- Moving jaw of one-hand pruning shears. It must slice live stems up to 18 mm cleanly and be easy to resharpen.
- Datum, in mm, jaws shut: pivot (0, 0), x to the tip, y up; z = 0 is the face that rubs on the hook below.
- Hook: concave edge R35 about (29.9, 19.5); its tip is at x = 60.
- Pivot: 6.94 shank. A 14 diameter washer bears on the blade at z = 3.5.
- Handle: 3.76 slot centred on z = 1.75; 3.2 rivets at (−23.2, −6.8) and (−40, −6.5).
- Spring: 10.5 bore, centre (−28.5, 5.5), axis at 79°. Its lower end is 6.5 from centre and needs locating. An opposing tongue there stops the blade 1.3° past shut.
- Swing: 39° open.
- Hand load: 300 N at x = −100. Sap and rain.
- 200,000 a year.

A clean cut needs a thin, hard edge, so the blade is O1 tool steel at about 58 HRC. It is blanked and drilled soft, then hardened. The faces, bore and bevels are ground afterwards, and oil protects them.

The edge is a convex arc of 49 mm radius that passes the hook's hollow. An 11° bevel, 16.7 mm wide, thins the 3.5 mm plate, and a narrow 25° hone backs the cutting edge. Both bevels are on the upper side, so the rubbing face stays flat. The bevel ends at a straight shoulder 7.9 mm from the pivot, clear of the washer's 7 mm radius.

The 7.0 mm bore leaves 0.06 mm of play on the shank. At the front rivet the tang is 9.7 mm deep. There 300 N × 76.8 mm over 53 mm³ gives 435 MPa, well within this steel. The tang's tongue locates the spring and meets the closing stop.

The part in OpenSCAD (millimetres):

```openscad
/* Blade. */

$fn = 96;
FINE = 360;  // facets per turn, for the outline and the bevel
eps = 0.05;

LOWER = -1;  // the upper handle carries the hook, the lower one the blade
PLATE = 3.5;  // blade and hook, as ground
SQUEEZE = 1.3;  // degrees past shut, where the tongues meet
BORE = 7;
SPRING_L = 13;
SPRING_ARM = 29;
SPRING_LEAN = 11;
SEAT_W = 14;
// a tongue enters each end of the spring
TONGUE_ROOT = 6.2;
TONGUE_TIP = 5.6;
TONGUE_CORNER = 0.8;
TONGUE_TRIM = 0.1;  // degrees a side, by which a handle's trimmed edge stands proud at the closing stop
RIVET_HOLE = 3.2;
RIVETS = [[-23.2, -6.8], [-40, -6.5]];
EDGE_CENTRE = [23.3, 29];
EDGE_R = 49;
HEEL_ANGLE = 244;
TIP_ANGLE = 315.5;
// the wheel leaves a straight shoulder, square to the edge
BEVEL_START = 243.5;
BEVEL_ARC = 78;
BEVEL_ANGLE = 11;
BEVEL_LAND = 0.25;
HONE_ANGLE = 25;
BACK_CHAMFER = 1;

function unit(v) = v / norm(v);
function xy(corner) = [corner.x, corner.y];

// A corner measured from the pivot.
function polar(reach, angle, radius = 0) =
    [reach * cos(angle), reach * sin(angle), radius];

// A corner measured from an origin, along axes that are turned by lean.
function measured(origin, lean, x, y, radius) =
    let (c = cos(lean), s = sin(lean))
    [origin.x + x * c - y * s, origin.y + x * s + y * c, radius];

function on_edge(angle, proud = 0) =
    measured(EDGE_CENTRE, angle, EDGE_R + proud, 0, 0);

function by_spring(x, y, radius = 0) =
    measured(polar(-SPRING_ARM, -SPRING_LEAN), -SPRING_LEAN, x, y, radius);

// The spring's seat and tongue, from front to rear. The tongues meet end to end, on bare steel, as the closing stop
function seat(side) =
    let (
        level = side * SPRING_L / 2,
        slope = side * tan(SQUEEZE / 2 + TONGUE_TRIM),
        root = TONGUE_ROOT / 2,
        tip = TONGUE_TIP / 2,
        tongue = [
            [root, level],
            [tip, (SPRING_ARM - tip) * slope],
            [-tip, (SPRING_ARM + tip) * slope],
            [-root, level]
        ]
    )
    concat(
        [by_spring(SEAT_W / 2, level, 1)],
        [for (p = tongue) by_spring(p.x, p.y, TONGUE_CORNER)],
        [by_spring(-SEAT_W / 2, level, 1)]
    );

BLADE_BACK = [on_edge(TIP_ANGLE), [38, -1.7, 100], [20, 5.1, 60], [-6, 16.7, 12.5], [-16.4, 1, 5], [-20.5, -1.4, 2]];
BLADE_TANG = concat(seat(LOWER), [[-46, 0, 2], [-46, -10.5, 2], [-40, -11.5, 20], [-15, -12.1, 20]]);
BLADE_NECK = [[-6.5, -11, 14], [1, -13.8, 1], on_edge(HEEL_ANGLE)];

// The line through a list of rounded corners.
function rounded(corners) =
    let (last = len(corners) - 1)
    concat(
        [xy(corners[0])],
        [for (i = [1 : last - 1])
            let (
                corner = xy(corners[i]),
                radius = corners[i][2],
                to_last = unit(xy(corners[i - 1]) - corner),
                to_next = unit(xy(corners[i + 1]) - corner),
                half = acos(to_last * to_next) / 2,
                start = corner + to_last * radius / tan(half),
                centre = corner + unit(to_last + to_next) * radius / sin(half),
                from = atan2(start.y - centre.y, start.x - centre.x),
                turn = (180 - 2 * half) * sign(cross(to_next, to_last)),
                steps = ceil(abs(turn) * FINE / 360)
            )
            for (j = [0 : steps])
                let (a = from + turn * j / steps)
                centre + radius * [cos(a), sin(a)]
        ],
        [xy(corners[last])]
    );

// The mitred normal to the left of a path, at its point i.
function leftward(path, i) =
    let (
        n = len(path),
        a = max(i - 1, 0),
        b = min(i, n - 2),
        m = unit(path[a + 1] - path[a]) + unit(path[b + 1] - path[b])
    )
    [-m.y, m.x] * 2 / (m * m);

module blade_outline() {
    steps = ceil((TIP_ANGLE - HEEL_ANGLE) * FINE / 360);
    // the edge is left slightly proud, for the bevel to cut
    polygon(concat(
        rounded(concat(BLADE_BACK, BLADE_TANG, BLADE_NECK)),
        [for (i = [0 : steps])
            xy(on_edge(HEEL_ANGLE + (TIP_ANGLE - HEEL_ANGLE) * i / steps, eps))]
    ));
}

hone_w = BEVEL_LAND / (tan(HONE_ANGLE) - tan(BEVEL_ANGLE));
bevel_w = (PLATE - BEVEL_LAND) / tan(BEVEL_ANGLE);
back = rounded(BLADE_BACK);

// A triangular section, swept along the back from just off the tip.
module back_chamfer() {
    n = len(back);
    path = [for (i = [0 : n - 1])
        i == 0 ? back[0] - eps * unit(back[1] - back[0]) : back[i]];
    section = [  // x to the left of the path, y up
        [-eps, PLATE - BACK_CHAMFER - eps],
        [BACK_CHAMFER + eps, PLATE + eps],
        [-eps, PLATE + eps]
    ];
    points = [for (i = [0 : n - 1])
        let (left = leftward(path, i))
        for (s = section)
            let (p = path[i] + left * s.x)
            [p.x, p.y, s.y]
    ];
    sides = [for (i = [0 : n - 2], k = [0 : 2])
        let (a = 3 * i + k, b = 3 * i + (k + 1) % 3)
        for (face = [[a, b + 3, b], [a, a + 3, b + 3]])
            face
    ];
    polyhedron(
        points = points,
        faces = concat([[0, 1, 2]], sides, [[3 * n - 1, 3 * n - 2, 3 * n - 3]])
    );
}

module bevel() {
    translate(EDGE_CENTRE)
        rotate(BEVEL_START)
            rotate_extrude(angle = BEVEL_ARC, $fn = FINE)
                polygon([
                    [EDGE_R + 1, -tan(HONE_ANGLE)],
                    [EDGE_R + 1, PLATE + eps],
                    [EDGE_R - bevel_w - eps / tan(BEVEL_ANGLE), PLATE + eps],
                    [EDGE_R - hone_w, hone_w * tan(HONE_ANGLE)]
                ]);
}

module blade() {
    difference() {
        linear_extrude(PLATE)
            blade_outline();
        back_chamfer();
        bevel();
        translate([0, 0, -eps])
            cylinder(d = BORE, h = PLATE + 2 * eps);
        for (p = RIVETS)
            translate([p.x, p.y, -eps])
                cylinder(d = RIVET_HOLE, h = PLATE + 2 * eps);
    }
}

blade();
```
